This is the base of a process module's welded frame. The module weighs about 340 kg by estimate and rolls on six levelling castors. Datum: middle of the front edge, upper face; x runs rearward, in mm.

- Outline, set by the panels: 410 wide at x = 0, widening to 656 at x = 506, then straight.
- Posts stand up to 38.1 inside the outline, the rear pair at x = 1241 to 1279, a pair at 506 to 531.4, one on the left at 890 to 915.4 and one on each slanted edge, 4 to 29.4 along it. A floor sheet's side edges lie 44 inside it.
- Castor stems, M12 x 18: (42, ±183), (758, ±292), (1356, ±292).
- Panel tabs, 8 x 1.5 and 2.5 long, 8.7 inside the outline: right x = 535.2 and 1237.2; left 535.2 and 886.2; each slanted edge 33.2 and 513 along it.
- Rear cover tabs, 24 x 1.5 and 2.5 long, on the outline at x = 1318.
- Behind x = 1300, supply lines need the middle 400 free.

Quantity: 48 a year.

Castors, posts and most panels locate on this plate, so I make it from one piece of S235, cut by plasma. At 19.05 mm thick it takes the full 18 mm of the castor stems in tapped holes.

The middle is cut out to leave a rim 55 mm wide. That carries the 38.1 mm posts and still gives the floor sheet an 11 mm lap. A crossbar of the same width ties the sides under the rear posts.

Behind the crossbar a 500 mm notch lets the supply lines rise. The two tails beside it, 78 mm wide, reach back to the rear castors. If one of these took half the weight, 1670 N x 65 mm over a section modulus of 4720 mm³ gives 23 MPa.

The panel tabs drop into holes 8.5 mm across and 5 mm deep, and the rear cover's into shallow pockets. These are machined in the flat plate: most of the holes run 0.5 mm under the foot of a post, so no drill gets in once the frame is welded. Beside a hole, the weld at the post's foot must stop 15 mm short of the outline. Along the edge the panel tabs have 0.7 mm of play each way for what the welding shifts. The rear cover's have only 0.2 mm, but there is one on each side, so the cover moves with its pockets, within its 3 mm gap to the rear posts. The threads are cut from below after the frame is welded and stress-relieved, because welding would shift them.

The part in OpenSCAD (millimetres):

```openscad
// Sole plate. The origin is on the lower face, 206 behind the middle of the front edge; x runs rearward, y to the left.

$fn = 96;

SHEET = 1.52;
TUBE_S = 25.4;
BASE_X = 562;
NOSE_HALF = 205;
TAPER_X = 1068;
HALF_W = 328;
TAIL_X = 2072;
SOLE_END = 1950;
SOLE_T = 19.05;
REAR_POST_X = 1803;
CASTORS = [for (p = [[604, 183], [1320, 292], [1918, 292]], s = [-1, 1]) [p[0], s * p[1]]];
PANEL_DEPTH = 12.7;
PANEL_GAP = 3;
MULLION_X = 1452;
TAIL_TAB_X = 1880;
REACTOR_X = 768;
TAPER_L = norm([TAPER_X - BASE_X, HALF_W - NOSE_HALF]);
TAPER_ANGLE = atan2(HALF_W - NOSE_HALF, TAPER_X - BASE_X);
BAY_X = [TAPER_X + TUBE_S, REAR_POST_X];
BAY_W = BAY_X[1] - BAY_X[0];
BAY_MID = (BAY_X[0] + BAY_X[1]) / 2;
TAPER_BAY = [4 + TUBE_S, TAPER_L - 4];
eps = 0.01;

module rounded(r) {
    offset(r = r) offset(delta = -r) children();
}

module oblong(w, h, r) {
    rounded(r) square([w, h], center = true);
}

module base_plan(end) {
    polygon([
        [end, HALF_W], [TAPER_X, HALF_W], [BASE_X, NOSE_HALF],
        [BASE_X, -NOSE_HALF], [TAPER_X, -HALF_W], [end, -HALF_W]
    ]);
}

// A place on the module's left wall, with y outward.
module on_side(x) {
    translate([x, HALF_W]) children();
}

module on_taper(along) {
    translate([BASE_X, NOSE_HALF]) rotate(TAPER_ANGLE) translate([along, 0]) children();
}

// Where the tabs of a lift-out panel stand.
module tab_holes(w, depth = PANEL_DEPTH) {
    for (s = [1, -1])
        translate([s * (w / 2 - PANEL_GAP - SHEET / 2), 4 - depth]) circle(d = 8.5);
}

module tabs() {
    mirror([0, 1]) on_side(BAY_MID) tab_holes(BAY_W);
    on_side((BAY_X[0] + MULLION_X) / 2) tab_holes(MULLION_X - BAY_X[0]);
    for (side = [0, 1])
        mirror([0, side])
            on_taper((TAPER_BAY[0] + TAPER_BAY[1]) / 2) tab_holes(TAPER_BAY[1] - TAPER_BAY[0]);
}

module sole_plan() {
    difference() {
        base_plan(SOLE_END);
        rounded(25) offset(delta = -55) base_plan(REAR_POST_X + 50);
        // facility lines rise here
        rounded(25)
            translate([REAR_POST_X + 50, -250]) square([TAIL_X - REAR_POST_X - 50, 500]);
        for (p = CASTORS)
            translate(p) circle(d = 12);
    }
}

translate([-REACTOR_X, 0, 0])
difference() {
    linear_extrude(SOLE_T) sole_plan();
    translate([0, 0, SOLE_T - 5]) linear_extrude(5 + eps) tabs();
    for (side = [1, -1])
        translate([TAIL_TAB_X, side * HALF_W, SOLE_T - 3])
            linear_extrude(3 + eps) oblong(24.4, 14, 4);
}
```
